Design the piece that fastens a leg to the hub of a table-top sculpture. The leg is two acrylic plates, 24 mm over both, with a 14 mm gap when the sheet is 5 mm thick; sheet comes from 4.5 to 5.5 mm, and the gap follows it. The piece sits in that gap, under the hub. Positions are radius from the sculpture's axis and depth below the hub's flat underside.

Requirements:
- An M3 screw comes down through the hub at radius 21.5, midway between the plates, and must draw the leg up. Only its head can be reached.
- An M3 cross bolt passes through both leg plates at radius 24.5, depth 5. It must locate the leg without noticeable play.
- Tightening that bolt, to 0.05 N m, must not bend the brittle plates inward.
- Stay outside radius 12: a central washer of radius 9.5 sits there.
- Load: up to 20 N at the cross bolt, in any direction in the leg's plane.
- Indoor use, partly visible; four a year.

The piece has to fill a gap, take a screw from above and a bolt from the side. A bent channel does all three. I cut it from 1.5 mm aluminium 5052-H32, which takes the 1.5 mm inside bend radius, and anodise it black.

The web lies flat against the hub. It has a 4.25 mm hole for a self-clinching M3 nut, so no spanner is needed in the gap. The nut's shank measures up to 4.22 mm, so a 4.2 mm hole would be up to 0.02 mm too small for it. The hole's tolerance is +0.08/0 mm: over 4.33 mm, the nut might not hold. The ears are 14 mm over their outer faces, so the cross bolt clamps the plates onto metal and not across an open gap. For sheet of another thickness, enter it as THICK, and the channel's width follows.

The ears are no solid block, so the bolt's torque matters. At 0.05 N m it pulls about 0.05 / (0.2 x 0.003) = 83 N. That stresses the ears at the bends to 83 x 4.25 / (12 x 1.5² / 6) = 78 MPa, against a yield of at least 160 MPa, and moves each inward by about 0.05 mm. At 0.5 N m they would fold, and the plates would bend with them.

The bolt holes are 3.1 mm, a close fit. Drill them and the nut's hole after bending: the bolt holes' edges lie only 0.45 mm from the bends, and the nut's 1.9 mm, so holes cut in the flat sheet would be drawn out of round. At 20 N, the bearing pressure on the two ears is 20 / (2 x 1.5 x 3) = 2.2 MPa. The channel is 12 mm long, from radius 16.5 to 28.5. Its ears reach 8 mm down, 3 mm past the bolt's centre, with the inner lower corners cut off.

The part in FreeCAD (millimetres):

```python
"""Leg cleat. x is the radius from the sculpture's axis and z the height above the table; the hub's underside lies at z = HUB_LOWER, 114.5."""

import math

import FreeCAD as App
import Part
from FreeCAD import Vector

THICK = 5
CLINCH_HOLE = 4.25  # +0.08/0, for a self-clinching M3 nut; drilled after bending, like the bolt holes
HUB_TOP = 127
HUB_GAP = 2.5  # between the hub's two plates
HUB_UPPER = HUB_TOP - THICK
HUB_LOWER = HUB_UPPER - HUB_GAP - THICK
HUB_BOLT_R = 21.5
LEG_W = 24  # over both plates, whatever the sheet
LEG_GAP = LEG_W - 2 * THICK
LEG_IN = LEG_GAP / 2
LEG_BOLTS = [(24.5, HUB_LOWER - 5), (80.5, 89.5), (65.5, 66), (80.5, 42)]
CLEAT_T, CLEAT_R, CLEAT_SPAN, CLEAT_H, CLEAT_CORNER = 1.5, 1.5, (16.5, 28.5), 8, 3.5
CLEAT_BEND = CLEAT_R + CLEAT_T
CLEAT_HOLE = 3.1  # a close fit on the cross bolt, in cleat and leg plate


def short_ear():
    """A cleat's ear below its bend, from y = 0 to -CLEAT_T."""
    (inner, outer), top, bottom = CLEAT_SPAN, HUB_LOWER - CLEAT_BEND, HUB_LOWER - CLEAT_H
    corners = (inner, bottom + CLEAT_CORNER), (inner + CLEAT_CORNER, bottom), (outer, bottom)
    points = [Vector(x, 0, z) for x, z in ((outer, top), (inner, top), *corners)]
    ear = Part.Face(Part.makePolygon(points + points[:1])).extrude(Vector(0, -CLEAT_T, 0))
    # the edges across the sheet, except the two at the bend
    edges = [e for e in ear.Edges
             if abs(e.CenterOfMass.y + CLEAT_T / 2) < 0.01 and e.CenterOfMass.z < top - 0.01]
    return ear.makeFillet(1, edges)


def channel_profile():
    """The web and its two bends, across the cleat's inner end."""
    x, y, z = CLEAT_SPAN[0], LEG_IN - CLEAT_BEND, HUB_LOWER - CLEAT_BEND

    def bend(side, r):
        d = r * math.sqrt(0.5)
        return Part.Arc(Vector(x, side * (y + r), z),
                        Vector(x, side * (y + d), z + d),
                        Vector(x, side * y, z + r)).toShape()

    def line(y1, z1, y2, z2):
        return Part.LineSegment(Vector(x, y1, z1), Vector(x, y2, z2)).toShape()

    return Part.Face(Part.Wire([
        bend(-1, CLEAT_BEND),
        line(-y, HUB_LOWER, y, HUB_LOWER),
        bend(1, CLEAT_BEND),
        line(LEG_IN, z, LEG_IN - CLEAT_T, z),
        bend(1, CLEAT_R),
        line(y, HUB_LOWER - CLEAT_T, -y, HUB_LOWER - CLEAT_T),
        bend(-1, CLEAT_R),
        line(CLEAT_T - LEG_IN, z, -LEG_IN, z),
    ]))


ear = short_ear()

channel = channel_profile().extrude(Vector(CLEAT_SPAN[1] - CLEAT_SPAN[0], 0, 0))
channel = channel.multiFuse([ear.translated(Vector(0, y, 0)) for y in (LEG_IN, CLEAT_T - LEG_IN)])
channel = channel.removeSplitter()

clinch_hole = Part.makeCylinder(CLINCH_HOLE / 2, CLEAT_T, Vector(HUB_BOLT_R, 0, HUB_LOWER), Vector(0, 0, -1))
bolt_x, bolt_z = LEG_BOLTS[0]
bolt_hole = Part.makeCylinder(CLEAT_HOLE / 2, LEG_GAP, Vector(bolt_x, LEG_IN, bolt_z), Vector(0, -1, 0))

result = channel.cut(clinch_hole).cut(bolt_hole)
Part.show(result)
```
